This is the removable hinge pin of a roller chain link. A fitter pushes it in by hand from one side and secures it on the other.

- **Datum:** outer face of the first side plate, z = 0; z in the direction of insertion.
- **First plate:** z = 0 to 2, round hole 5.10 mm, edges rounded 0.2 mm. The pin must stop against this plate.
- **Second plate:** z = 16.03 to 18.03, D-shaped hole 5.16 mm wide, its flat 1.96 mm from the pin's axis under load. It keeps the pin from turning.
- **Between them:** the next link's bushing, bore 5.12 mm at least, rocking 21° under oil.
- **Split cotter:** ISO 1234 size 1.6, beyond the second plate, parallel to the chain.
- **Guards:** at z = -5 and 23.
- **Load:** 3.5 kN from the bushing, directed away from the D's flat.
- **Surroundings:** humid air, -5 to 80 °C.
- **Quantity:** 200,000 a year.

A headed shank in this number is cold headed from 16MnCr5 wire. The flat and the cross hole are cut while it is soft; then it is case hardened for the rocking bushing, ground and nickel plated.

The shank is 5.06 mm, or 5.07 plated, and runs in a 5.12 mm bore. The 7 mm head stops it at the first plate, and its R0.2 root fits the rounded hole edge.

The flat lies 1.9 mm from the axis, 0.06 mm clear of the D. It starts at z = 15.73, 0.3 mm before the second plate, so the shoulder never reaches that plate. Shear at the flat is 1,750/18.7 = 94 MPa.

The 1.6 mm cotter hole is centred at z = 19.13, its edge 0.3 mm above the plate, and the drill starts square on the flat. The shank ends at z = 21.03, inside the guard, with a rounded tip for easy entry.

The part in build123d (millimetres):

```python
"""Pin."""

from build123d import *

INNER_WIDTH = 9.53  # over the sprocket's tooth, 9.40 at least
PIN_D = 5.06  # 5.08 at most when plated
PLATE_T = 2
CRANK = 2.25
NARROW_WIDTH = INNER_WIDTH + 2 * PLATE_T
OUTER_WIDTH = NARROW_WIDTH + 2 * CRANK
PIN_L = OUTER_WIDTH + 3
PIN_TIP_R = 0.35
HEAD_D = 7
HEAD_RIM = 0.7
HEAD_H = 1.5
ROOT_R = 0.2  # at the head and at the flat's shoulder
FLAT_X = 1.9  # from the axis, on the unloaded side
FLAT_Z = OUTER_WIDTH - PLATE_T - 0.3  # the flat's shoulder
COTTER_HOLE = 1.6  # ISO 1234 size 1.6
COTTER_Z = OUTER_WIDTH + 1.1

with BuildPart() as pin:
    with BuildSketch(Plane.XZ):
        with BuildLine():
            side = FilletPolyline((0, PIN_L), (PIN_D / 2, PIN_L), (PIN_D / 2, 0), (HEAD_D / 2, 0), (HEAD_D / 2, -HEAD_RIM),
                                  radius=(PIN_TIP_R, ROOT_R, ROOT_R))
            dome = TangentArc((0, -HEAD_H), side @ 1, tangent=(1, 0))
            Line(dome @ 0, side @ 0)
        make_face()
    revolve()
    with BuildSketch(Plane.XZ), Locations((-FLAT_X, FLAT_Z)):
        RectangleRounded(PIN_D, PIN_L, ROOT_R, align=(Align.MAX, Align.MIN))
    extrude(amount=PIN_D, both=True, mode=Mode.SUBTRACT)
    with Locations(Plane.YZ), Locations((0, COTTER_Z)):
        Hole(COTTER_HOLE / 2)

result = pin.part
```
